The flange turns the next link of a robot arm and is the front half of the output planet carrier. It sees 46 N·m briefly, and singly 300 N radially, 75 N axially or 8.5 N·m of tilt.

Zero is its front face:
- Link: six M3 screws on 25 mm from 30°, entering up to 5.5 mm, and three 4 mm dowels on 20.4 mm from 0°.
- The planets' axles, hardened 4 mm m6 pins, lie on those dowel positions and can stand forward as the dowels.
- Cage behind: post faces at 9.2, M3 threads on 25 mm from 60°. Its screw heads, 5.5 × 3 mm, mustn't touch the link.
- Main bearing, 30 × 37 × 4 mm, from 5.2 to 9.2, with a shim of about 0.2 mm before it.
- Sun's tip bearing, 4 × 9 × 4 mm, from 2.4 to 6.4.
- Fixed ring with a 35 mm bore, from 1.7 to 5.2.

1,500 a year.

Each axle carries 46,000/(3 × 10.2) = 1,503 N at the overload, shared with the cage, so the flange is 7075. The axles are pressed into 3.98 mm holes that run right through its 9.2 mm. Their position is held within 0.02 mm, because it decides how the planets share the load.

Pressing the pins in swells the rim, which is only 2.8 mm thick outside the holes. The bearing journal is therefore 29.98 mm and bonded; a press fit on top would pinch the thin bearing. A 32 mm land in front of it bears on the shim, and through it on the inner ring only.

The tip bearing has a 9.02 mm seat and stops on a 7.8 mm lip. Screw heads sit in counterbores 3.1 mm deep, just below the face. At 34.4 mm outside, the flange leaves a 0.3 mm gap in the fixed ring. A shallow 12.5 mm recess surrounds the bore.

It is turned from bar, then drilled, reamed and tapped from its face.

The part in OpenSCAD (millimetres):

```openscad
// Output flange.

$fn = 96;
eps = 0.01;

PRESS = 0.02;  // comes off the holes that the axles are pressed into
BOND = 0.02;  // play for retaining compound
LEAD_IN = 0.3;
EDGE = 0.15;
M3 = 3;
M3_CORE = 2.5;
M3_CLEAR = 3.2;
FRONT_RING_L = 3.5;
// 6706
MAIN_BORE = 30;
MAIN_W = 4;
MAIN_LAND = 32;
// 684
SMALL_D = 9;
SMALL_W = 4;
SMALL_LIP = 7.8;
SMALL_SEAT = SMALL_D + BOND;
MAIN_JOURNAL = MAIN_BORE - BOND;  // bonded: the pressed axles swell it, and a press fit on top would pinch the thin bearings
PRELOAD_SHIM = 0.2;  // chosen for each unit from 0.05 to 0.6, by gauging from inner ring to posts under the 40 N of preload
FLANGE_D = 34.4;
FLANGE_PROUD = 1.7;
FLANGE_CHAMFER = 0.4;
RECESS_D = 12.5;
RECESS_DEPTH = 0.5;
BOLT_PCD = 25;
OUTPUT_THREADS = 6;
OUTPUT_THREAD = 5.5;
OUTPUT_DRILL = 7;
COUNTERBORE_D = 6;
COUNTERBORE_DEPTH = 3.1;
AXLE_PCD = 20.4;
AXLE_D = 4;
AXLE_HOLE = AXLE_D - PRESS;
TIP_BEARING_SUNK = 2.4;
PLANETS = 3;
POST_ANGLE = 180 / PLANETS;
X_FLANGE = -FLANGE_PROUD;
X_FRONT_SLEEVE = FRONT_RING_L;
X_OUTPUT_RING = X_FRONT_SLEEVE + MAIN_W;
FLANGE_L = X_OUTPUT_RING - X_FLANGE;
FLANGE_SHOULDER = FLANGE_L - MAIN_W - PRELOAD_SHIM;

module bolt_circle(diameter, count, first = 0) {
    for (k = [0 : count - 1])
        rotate([0, 0, first + k * 360 / count])
            translate([diameter / 2, 0, 0])
                children();
}

module from_rear(z) {
    translate([0, 0, z])
        mirror([0, 0, 1])
            children();
}

module half_section() {
    polygon([
        // outside
        [FLANGE_D / 2 - FLANGE_CHAMFER, 0],
        [FLANGE_D / 2, FLANGE_CHAMFER],
        [FLANGE_D / 2, FLANGE_SHOULDER - LEAD_IN - EDGE],
        [FLANGE_D / 2 - EDGE, FLANGE_SHOULDER - LEAD_IN],
        [MAIN_LAND / 2, FLANGE_SHOULDER - LEAD_IN],
        [MAIN_LAND / 2, FLANGE_SHOULDER],
        [MAIN_JOURNAL / 2, FLANGE_SHOULDER],
        [MAIN_JOURNAL / 2, FLANGE_L - LEAD_IN],
        [MAIN_JOURNAL / 2 - LEAD_IN, FLANGE_L],
        // inside
        [SMALL_LIP / 2 + LEAD_IN, FLANGE_L],
        [SMALL_LIP / 2, FLANGE_L - LEAD_IN],
        [SMALL_LIP / 2, TIP_BEARING_SUNK + SMALL_W],
        [SMALL_SEAT / 2, TIP_BEARING_SUNK + SMALL_W],
        [SMALL_SEAT / 2, RECESS_DEPTH + EDGE],
        [SMALL_SEAT / 2 + EDGE, RECESS_DEPTH],
        [RECESS_D / 2 - RECESS_DEPTH, RECESS_DEPTH],
        [RECESS_D / 2, 0]
    ]);
}

module hole(diameter, depth) {
    translate([0, 0, -eps])
        cylinder(d = diameter, h = depth + eps);
}

module bevelled_hole(diameter, depth, bevel = EDGE) {
    hole(diameter, depth);
    translate([0, 0, -eps])
        cylinder(r1 = diameter / 2 + bevel + eps, r2 = diameter / 2, h = bevel + eps);
}

difference() {
    rotate_extrude()
        half_section();

    // axles
    bolt_circle(AXLE_PCD, PLANETS) {
        bevelled_hole(AXLE_HOLE, FLANGE_L + eps);
        from_rear(FLANGE_L)
            bevelled_hole(AXLE_HOLE, MAIN_W, LEAD_IN);
    }

    // output posts
    bolt_circle(BOLT_PCD, PLANETS, POST_ANGLE) {
        hole(M3_CLEAR, FLANGE_L + eps);
        hole(COUNTERBORE_D, COUNTERBORE_DEPTH);
    }

    // output face: 6 x M3
    bolt_circle(BOLT_PCD, OUTPUT_THREADS, POST_ANGLE / 2) {
        bevelled_hole(M3, OUTPUT_THREAD);
        hole(M3_CORE, OUTPUT_DRILL);
    }
}
```
